The two end frames of a rustic bench need a tie near the floor, to stop the legs from spreading and the bench from swaying lengthwise. It is also the piece that should most look like a grown branch.

Taking the middle of the bench as datum, a 56 mm round rail crosses at x = ±570 mm, with its axis 100 mm above the floor. Each rail has a level 24 mm hole facing the middle, at the same height, with a mouth rounded to 2 mm and a flat floor at x = ±582 mm. Both holes lie on one line.

People will rest a foot on it: allow 500 N anywhere along it. It lives under a roof, in damp air. 300 are needed each year, and they must be interchangeable.

A branch look and interchangeable ends pull against each other. Real bent branches all differ and teak steams badly, so I rout the piece from a teak plank, with a 31 mm bow in one plane and a thickness that wanders between 34 and 41 mm.

A foot at the middle gives 500 x 1,084 / 4 = 136 N m, or 22 MPa on 40 mm, against 53 MPa for young teak.

The tenons are 23.8 mm across and lie on one line, along the plank's grain. They enter 40 mm and stop on the holes' floors. With fully clamped ends and the foot a third of the way along, the nearer one would see 80 N m, against a capacity of about 70 N m. As drawn, they are 10 N m short. Before the piece is made, the tenons must grow to 27.8 mm and the rails' holes to 28 mm, which gives 112 N m, with the shoulders tapering to 32 mm.

Because the floors stop the piece, the shoulders needn't touch the round rails. They taper to 28 mm and end 1 mm clear. The price of cutting a bow from a straight plank is sloping grain, 1 in 7 or steeper near one end.

CAD program (CadQuery, mm):

```python
"""Stretcher. The origin is at the middle of the bench, on the holes' line, 100 mm above the floor; X runs along the bench, Y to the back, where the bow points, and Z up."""

import cadquery as cq

SPAN_X = 1140
RAIL_D = 56
STRETCHER_ROWS = [(0, 35), (24, 40), (31, 41), (25, 40), (12, 40), (1, 39), (0, 34)]  # a grown bow, cut from a plank
POINT_L, POINT_D, POINT_GAP = 12, 28, 1  # its pointed shoulders stand just clear of the rails
END_JOINT = (24, 40)
SPOT_DEPTH = 3
GLUE_GAP, TIP_GAP = 0.2, 1  # off a tenon's diameter and length
COVE_R = 2  # a tenon's root and tip, and a mortise's mouth


def tenon(span, post_d, joint, sunk=SPOT_DEPTH, tip_gap=TIP_GAP):
    """Radius, root and tip of a tenon, from the middle of a pole that spans two posts."""
    drill, depth = joint
    face = (span - post_d) / 2
    return (drill - GLUE_GAP) / 2, face + sunk, face + depth - tip_gap


STRETCHER_TENON = tenon(SPAN_X, RAIL_D, END_JOINT, sunk=-POINT_GAP, tip_gap=0)  # it stops on the mortise's floor

r, root, tip = STRETCHER_TENON
shoulder = root - POINT_L

sections = []
for n, (bow, d) in enumerate(STRETCHER_ROWS):
    x = shoulder * (2 * n / (len(STRETCHER_ROWS) - 1) - 1)
    sections.append(cq.Workplane("YZ", origin=(x, bow, 0)).circle(d / 2).val())
stretcher = cq.Workplane(obj=cq.Solid.makeLoft(sections))

for side, (_, d) in ((-1, STRETCHER_ROWS[0]), (1, STRETCHER_ROWS[-1])):
    end = (
        cq.Workplane("XY")
        .moveTo(side * shoulder, 0)
        .lineTo(side * shoulder, d / 2)
        .lineTo(side * root, POINT_D / 2)
        .lineTo(side * root, r + COVE_R)
        .tangentArcPoint((side * COVE_R, -COVE_R))
        .lineTo(side * (tip - COVE_R), r)
        .tangentArcPoint((side * COVE_R, -COVE_R))
        .lineTo(side * tip, 0)
        .close()
        .revolve(360, (0, 0, 0), (1, 0, 0))
    )
    stretcher = stretcher.union(end)

result = stretcher
```
